This is the last housing in a robot's wrist. It carries the bearing of the turning hand and hangs between two cheeks that bend the wrist with up to 9.2 N m. One a year.

Origin: the roll axis on the servo's front face; z towards the hand. The servo is 40 mm wide, with its tail at y = 48 and M2.5 threads at (±12, 43). It twists with up to 6 N m and must be free to find its own centre. Its horn and what it drives are 33.5 mm across and turn inside the housing.

The crossed-roller bearing is 30 x 41 x 5 mm, from z = 6 to 11. A plate at z = 11 clamps its outer ring, with M2.5 threads at (±17.5, ±17.5).

The cheeks lie at y = ±25.5. Each has M3 screws at x = ±22.5, z = 5.5 and 3 mm dowels at x = ±13, z = 7.5. The −y cheek is the driven one; the +y cheek has an opening 37 mm wide, up to z = 4.4.

The bearing seat must be round and square to the cheek faces, so this is milled from 6061 plate, with the seat bored.

The body is 53 by 51 mm. The seat is 4.85 mm deep, so the 5 mm ring stands 0.15 mm proud and the plate clamps the ring, not the housing. A 38 mm bore leaves a shoulder behind the ring and clears the turning parts. The clamp screws enter from the servo's side with sunk heads.

A tongue 31 mm wide and 4 mm thick runs out through the cheek's opening to the servo's tail. Two screws, 24 mm apart, hold it there. Their holes are 3.4 mm, so the servo can settle behind the bearing before they are tightened. From then on they hold by friction: 6 N m asks 250 N of each, while 1 kN of clamping at a friction of 0.15 gives 150 N, or 3.6 N m for the pair. Above that the servo's shaft, 43 mm away, helps with a side load of 140 N at most.

On the driven side the dowels, 26 mm apart, pass 9.2 N m as 354 N each, or 50 MPa in shear. The M3 screws then only clamp.

The part in FreeCAD (millimetres):

```python
"""Roll housing."""

import FreeCAD as App
import Part
from FreeCAD import Vector

PITCH = {2.5: 0.45, 3: 0.5, 4: 0.7, 5: 0.8, 6: 1.0}
CLEAR = {2.5: 2.9, 3: 3.4, 4: 4.5, 5: 5.5, 6: 6.6}
COUNTERBORE = {2.5: 5.2, 3: 6.5, 4: 8, 5: 9.2}
LEAD_IN = 0.4
PRESS = 0.02
PILOT_DEPTH = 2.4
DOWN, UP = Vector(0, 0, -1), Vector(0, 0, 1)
PLUS_Y, MINUS_Y = Vector(0, 1, 0), Vector(0, -1, 0)
SIDES = (1, -1)


def seats(way, *points):
    """Screw seats at these points, all pointing one way."""
    return [(Vector(*p), way) for p in points]


def past(pattern, distance):
    """A pattern moved on along its shanks."""
    return [(point + way * distance, way) for point, way in pattern]


YOKE_T = 3
ROLL_RING, RING_SHOULDER, ROLL_HOUSING_W, TONGUE_W, TONGUE_R = (30, 41, 5), 38, 53, 31, 2.5  # crossed-roller bearing, and its housing
CLAMP_T = 2
RETAINER_PITCH = 35
NIP = 0.15
YOKE_SCREW_X = 22.5
YOKE_DOWEL_X = 13
YOKE_DOWEL_Z = 7.5
SERVO, BEND_SERVO = (40, 13, 48, 41), (34, 13.5, 45, 44)
SERVO_TAIL = SERVO[2]
BEND_H = BEND_SERVO[3]
HORN_T = 3.5
SHIM_T = 0.5
FLOAT_HOLE = CLEAR[3]  # lets a servo's case find its place behind a shaft that has bearings of its own
JOURNAL_END = HORN_T + SHIM_T


def servo_face_holes(size):
    return seats(DOWN, *[(s * (size[0] / 2 - 8), size[2] - y, 0) for s in SIDES for y in (16, 5)])


YOKE_GAP = BEND_H + 2 * HORN_T
RING_Z = JOURNAL_END + CLAMP_T
RETAINER_Z = RING_Z + ROLL_RING[2]
ROLL_HOUSING_T = RETAINER_Z - NIP
YOKE_FACES = [(Vector(0, s * YOKE_GAP / 2, 0), way) for s, way in zip(SIDES, (MINUS_Y, PLUS_Y))]  # the housing's faces against the cheeks: +y, then -y, the driven side
yoke_screws = [(point + Vector(s * YOKE_SCREW_X, 0, RETAINER_Z / 2), way) for point, way in past(YOKE_FACES, -YOKE_T) for s in SIDES]
yoke_dowels = [(point + Vector(s * YOKE_DOWEL_X, 0, YOKE_DOWEL_Z), way) for point, way in YOKE_FACES for s in SIDES]
roll_servo_screws = past(servo_face_holes(SERVO)[1::2], -JOURNAL_END)
retainer_screws = seats(UP, *[(sx * RETAINER_PITCH / 2, sy * RETAINER_PITCH / 2, 3) for sx in SIDES for sy in SIDES])


def drill(pattern, d, depth, start=0):
    """A round hole along each shank of a pattern."""
    return [Part.makeCylinder(d / 2, depth, point, way) for point, way in past(pattern, start)]


def tap(pattern, d, depth, start=0):
    """A blind tapped hole; its core hole runs on for three pitches."""
    return drill(pattern, d, depth, start) + drill(pattern, round(d - PITCH[d], 2), 3 * PITCH[d], start + depth)


def counterbore(pattern, d, grip, reach):
    """A clearance hole under each seat, and room for the head above it."""
    return drill(pattern, CLEAR[d], grip) + drill(pattern, COUNTERBORE[d], reach, -reach)


def pilot_seat(face, d, depth=PILOT_DEPTH):
    """A bored seat, here for the bearing's outer ring, with its lead-in."""
    point, way = face
    return drill([face], d, depth) + [Part.makeCone(d / 2 + LEAD_IN, d / 2 - LEAD_IN, 2 * LEAD_IN, point, way)]


def make_tongue(half, end):
    """The housing's lower layer, with the tongue that reaches along the servo."""
    right = [(half, 0), (half, end), (TONGUE_W / 2, end), (TONGUE_W / 2, SERVO_TAIL)]
    corners = [Vector(x, y, 0) for x, y in right + [(-x, y) for x, y in reversed(right)]]
    tongue = Part.Face(Part.makePolygon(corners + corners[:1])).extrude(Vector(0, 0, JOURNAL_END))
    for y, radius in ((end, TONGUE_R), (SERVO_TAIL, 3)):
        edges = [e for e in tongue.Edges
                 if abs(abs(e.CenterOfMass.x) - TONGUE_W / 2) < 1e-3 and abs(e.CenterOfMass.y - y) < 1e-3]
        tongue = tongue.makeFillet(radius, edges)
    return tongue


def make_roll_housing():
    """Holds the bearing that takes the hand's weight and tilting moment; its tongue takes the roll servo's torque"""
    half, end, seat = ROLL_HOUSING_W / 2, YOKE_GAP / 2, ROLL_RING[1] - PRESS
    body = Part.makeBox(2 * half, 2 * end, ROLL_HOUSING_T, Vector(-half, -end, 0))
    body = body.fuse(make_tongue(half, end)).removeSplitter()
    holes = pilot_seat((Vector(0, 0, ROLL_HOUSING_T), DOWN), seat, ROLL_HOUSING_T - RING_Z)
    holes += [Part.makeCylinder(RING_SHOULDER / 2, ROLL_HOUSING_T)]
    holes += counterbore(retainer_screws, 2.5, ROLL_HOUSING_T, ROLL_HOUSING_T)
    holes += drill(roll_servo_screws, FLOAT_HOLE, JOURNAL_END)
    holes += tap(yoke_screws, 3, 8, YOKE_T)
    holes += drill(yoke_dowels, 3 - PRESS, 6)
    for hole in holes:
        body = body.cut(hole)
    return body.removeSplitter()


result = make_roll_housing()
Part.show(result)
```
